Each vertical slide of a router head is driven by a servo through a toothed belt. This piece hangs the motor behind the head's back plate and sets the belt's tension.

Datum: the back plate's top edge, at its front face, midway across the slide.
- Back plate 25.4 thick, with two M8 threads in its top edge, 12.7 behind the datum and 40 to each side.
- Motor axis upright, 116.7 behind; the motor hangs below with its shaft up. Pilot 80, four M6 on a 100 circle, 5.2 kg.
- Belt pull, with its pretension, an estimated 500 N forward, 35 above the datum.
- A bearing cap begins 4 in front.
- A cable bracket needs one M6 thread 89 behind, 50 to the left on one slide and 50 to the right on the other.

Two per machine, 160 a year.

Since the plate sits on the back plate's edge and reaches backward, it works in bending. The belt gives 500 x 29 = 14,500 N mm, and the motor's weight acts against it. Even the 36 x 12.7 left beside the motor's pilot sees only about 16 MPa. So 12.7 mm S235 is strong enough, and deep enough for the M6 threads.

The outline of 172 x 116 is laser-cut. The motor's pilot is then bored on the mill in the same clamping as its screw holes, because it sets the pulley's place. A 0.5 mm bevel leads the motor in from below.

Two slots, 9 wide, let the plate slide 1.5 mm backward to tighten the belt. Its front edge stops 1 mm short of the bearing cap, which limits the way forward.

Both bracket threads are in every plate, so one part serves the left and the right slide.

The model, in build123d:

```python
"""Z motor plate."""

from build123d import *

PLATE_13 = 12.7
PLATE_25 = 25.4
LEAD_IN = 0.5
CLEAR = {3: 3.4, 4: 4.5, 5: 5.5, 6: 6.6, 8: 9, 10: 11, 12: 13.5}
BOTH = (-1, 1)


def row(count, pitch, middle=0):
    return [middle + (k - (count - 1) / 2) * pitch for k in range(count)]


Z_SERVO = dict(size=90, length=215, pilot=80, holes=70.7, shaft=19, reach=53, rotor=50)  # IEC 72 flange F100
SCREW_X = 33
BELT_CENTRES = 149.7
Z_MOTOR_X = SCREW_X - BELT_CENTRES
MOTOR_PLATE, MOTOR_PLATE_HOLES, MOTOR_PLATE_SLOT = (172, 116), row(2, 80), 3
CHAIN_BAR_X = -89
CHAIN_BAR_Y = 50


def pierce(points, d):
    """Round holes in the open sketch."""
    with Locations(*points):
        Circle(d / 2, mode=Mode.SUBTRACT)


def servo_holes(servo):
    return [(x, y) for x in row(2, servo["holes"]) for y in row(2, servo["holes"])]


with BuildPart() as plate:
    with BuildSketch():
        with Locations((-MOTOR_PLATE[0] / 2 + 3, 0)):
            RectangleRounded(*MOTOR_PLATE, 6)
        with Locations((Z_MOTOR_X, 0)):
            pierce([(0, 0)], Z_SERVO["pilot"])
            pierce(servo_holes(Z_SERVO), CLEAR[6])
        pierce([(CHAIN_BAR_X, side * CHAIN_BAR_Y) for side in BOTH], 6)
        with Locations(*[(-PLATE_25 / 2, y) for y in MOTOR_PLATE_HOLES]):
            SlotCenterToCenter(MOTOR_PLATE_SLOT, CLEAR[8], mode=Mode.SUBTRACT)  # these tension the belt
    extrude(amount=PLATE_13)
    chamfer(plate.edges().filter_by(GeomType.CIRCLE).group_by(SortBy.RADIUS)[-1].sort_by(Axis.Z)[0], LEAD_IN)

result = plate.part
```
